A blower pushes air into a fog chamber close to the atomizer's fountains. Left alone, its jet would cross straight to the outlet, and splashes would reach the blower. A plate in between should prevent both.

Measured from the lid's inner face (depth) and the centre of the lid's opening (height, and x toward the blower):
- Blower port: 28 mm across, in the side wall at x = 92, depth 88, height −6. Up to 35 m³/h.
- Liquid surface at height −73; roof at +68.
- Outlet: 59 mm bore, flush in the roof at x = 0, depth 58. Six fountains at x = 0 and ±38, depths 118 and 156.
- A float switch, 14 mm thick, reaches in from the blower's wall to x = 40, at depth 38, height −52.
- The plate hangs from the lid, which is PP, 8 mm thick, with two slots 14.3 × 6.3 mm at x = 61, heights ±18.
- Lid and plate go in and out together through an opening 140 × 72 mm with 12 mm corners.
- Dilute hypochlorous acid or hydrogen peroxide. 200 a year.

The plate has to cover the port, leave a way round itself, and pass the opening.

It reaches 130 mm in from the lid. The port ends at a depth of 102 mm, so 28 mm of plate lies beyond it. It is 60 mm high, which covers the port with 10 mm to spare below and leaves 4 mm above and below where the opening's corners round off. Under it, 43 mm stays free over the liquid (where the float switch crosses, 15 mm above it and 14 mm below it), and air spreads there before it rises to the outlet. Over it, 38 mm stays open below the roof. The top edge spans 117° of the 360° round the jet, so about a third of the air takes that short way to the outlet; the rest goes under the plate and round its end, over the liquid. The opening would let the plate grow by only 4 mm at the top, which wouldn't close that gap. So the plate alone only partly keeps the air from the short way. The chamber must get a strip of the same sheet under its roof, in line with the plate and as far in, 32 mm high, its tabs welded into slots in the roof. It ends level with the opening's upper edge, 6 mm above the plate, so lid and plate still come out. Between plate and wall are 28 mm; the ring round the jet is then four times the port's area, so the blower is hardly throttled.

The plate doesn't stop every splash: a straight line from the liquid at x = 38 to the port's centre passes 11 mm under it. What flies that way meets the jet, which leaves the port at up to 16 m/s, four times the speed at which a 1 mm drop falls, and is blown back. The blower must therefore run whenever the atomizer does.

I laser cut it from 6 mm PP sheet, which fits the slots, and weld its two 14 mm tabs, 8 mm long, flush in the lid. The jet pushes with only about 0.2 N, so no further support is needed. The far corners are rounded 10 mm to find the opening easily.

The part in CadQuery (millimetres):

```python
"""Guide plate. Spreads the blower's air over the liquid before it reaches the outlet, and keeps splashes from the blower.

Drawn flat: x runs along the height, y = 0 is the lid's inner face with the chamber toward -y, and z is the thickness, toward the blower."""

import cadquery as cq

COVER_T = 8
BAFFLE = (60, 6, 130)
BAFFLE_TAB = 14
BAFFLE_TABS = 36


def pair(pitch, x=0.0, y=0.0):
    return [(x - pitch / 2, y), (x + pitch / 2, y)]


plate = (
    cq.Workplane("XY")
    .center(0, -BAFFLE[2] / 2)
    .rect(BAFFLE[0], BAFFLE[2])
    .extrude(BAFFLE[1])
    .edges("|Z and <Y")
    .fillet(10)
)

tabs = (
    cq.Workplane("XY")
    .pushPoints(pair(BAFFLE_TABS, y=COVER_T / 2))
    .rect(BAFFLE_TAB, COVER_T)
    .extrude(BAFFLE[1])
)

result = plate.union(tabs)
```
